At the end of each stroke a diaphragm pump must signal its main air valve to change over. This pin gives the signal. It slides in a 10 mm brass bore whose end faces are at ±39.5 from the middle; rows of 1.4 mm holes open at −11 (vent), 0 (signal) and +11 (supply, up to 8.3 bar). It has to join the signal to one neighbour or the other over 10 mm of travel, and be stopped at both ends. Steel discs on the pump's rod push its tips: at mid-stroke they stand at ±60, they should trip it after 13 mm, and they can come in 17 mm. Each end reaches into an air chamber, also at up to 8.3 bar and unoiled. One per pump makes 3,000 a year.

The pin is struck at its tips and sealed along its length, so it is turned from 303 and ground to 9.9 mm.

Its length of 95 mm sets the timing. Lying 5 mm off centre, it is met by a disc after 7.5 mm of rod travel. At 13 mm it has moved 5.5 mm, just past its middle, and the connection changes. At 17 mm it has moved 9.5 of its 10 mm, so the rod never drives it hard against its stop.

Four grooves take PTFE rings 2.4 mm wide, which bridge the 1.4 mm holes. The inner pair at ±11 bounds an 8 mm waist that joins signal to vent or to supply; the outer pair at ±20 keeps chamber air out. Retaining-ring grooves near the tips put the stops at ±44.5, 5 mm clear of the bore's ends when centred.

Pressure in the fed chamber, up to 65 N on the tip, holds the pin where it was pushed.

The model, in FreeCAD:

```python
"""Pilot spool."""

import FreeCAD as App
import Part
from FreeCAD import Vector

BODY_X = 65  # the body's clamping faces
DIAPHRAGM_SET = 2
STROKE, OVERRUN = 26, 4  # 0.57 L a cycle between the points where the pilot trips; room to turn round before each stop
ROD_STOP = STROKE / 2 + OVERRUN
PLAY = 0.1  # comes off the bore's diameter to give the pin's
HUB_X = 36
PILOT_PITCH = 11
PLATE_T = 5
WASHER_T = DIAPHRAGM_SET
DIAPHRAGM_X = BODY_X + DIAPHRAGM_SET / 2
INNER_PLATE_X = DIAPHRAGM_X - WASHER_T / 2
ROD_X = INNER_PLATE_X - PLATE_T
PILOT_D = 10
PILOT_SHOULDER = 9.4
PILOT_WAIST = 8
PILOT_TRAVEL = 10
PILOT_SLEEVE_X = HUB_X + 3.5
PILOT_CLIP_X, ECLIP_T, ECLIP_GROOVE = PILOT_SLEEVE_X + PILOT_TRAVEL / 2, 1, 8  # DIN 6799
PILOT_END = ROD_X - ROD_STOP + PILOT_TRAVEL / 2 - 0.5
PILOT_RINGS = [-20, -PILOT_PITCH, PILOT_PITCH, 20]
PILOT_GLIDE_W, PILOT_GLIDE_DEPTH = 2.4, 1.5
SIDES = (1, -1)
LEAD_IN = (0.6, 1.2)
PILOT_GROOVES = ([(z, PILOT_GLIDE_W, PILOT_D - 2 * PILOT_GLIDE_DEPTH) for z in PILOT_RINGS] + [(0, 2 * PILOT_PITCH, PILOT_SHOULDER), (0, 17, PILOT_WAIST)]
                 + [(s * (PILOT_CLIP_X + ECLIP_T / 2), ECLIP_T + 0.05, ECLIP_GROOVE) for s in SIDES])


def chamfered_bar(d, end):
    """A bar from -end to end, with lead-ins for seals."""
    r, (rise, run) = d / 2, LEAD_IN
    bottom = Part.makeCone(r - rise, r, run, Vector(0, 0, -end))
    middle = Part.makeCylinder(r, 2 * (end - run), Vector(0, 0, run - end))
    top = Part.makeCone(r, r - rise, run, Vector(0, 0, end - run))
    return middle.multiFuse([bottom, top]).removeSplitter()


blank = chamfered_bar(PILOT_D - PLAY, PILOT_END)
outside = PILOT_D
grooves = PILOT_GROOVES

part = blank
for z, width, root in grooves:
    base = Vector(0, 0, z - width / 2)
    ring = Part.makeCylinder(outside, width, base).cut(Part.makeCylinder(root / 2, width, base))
    part = part.cut(ring)

result = part.removeSplitter()
Part.show(result)
```
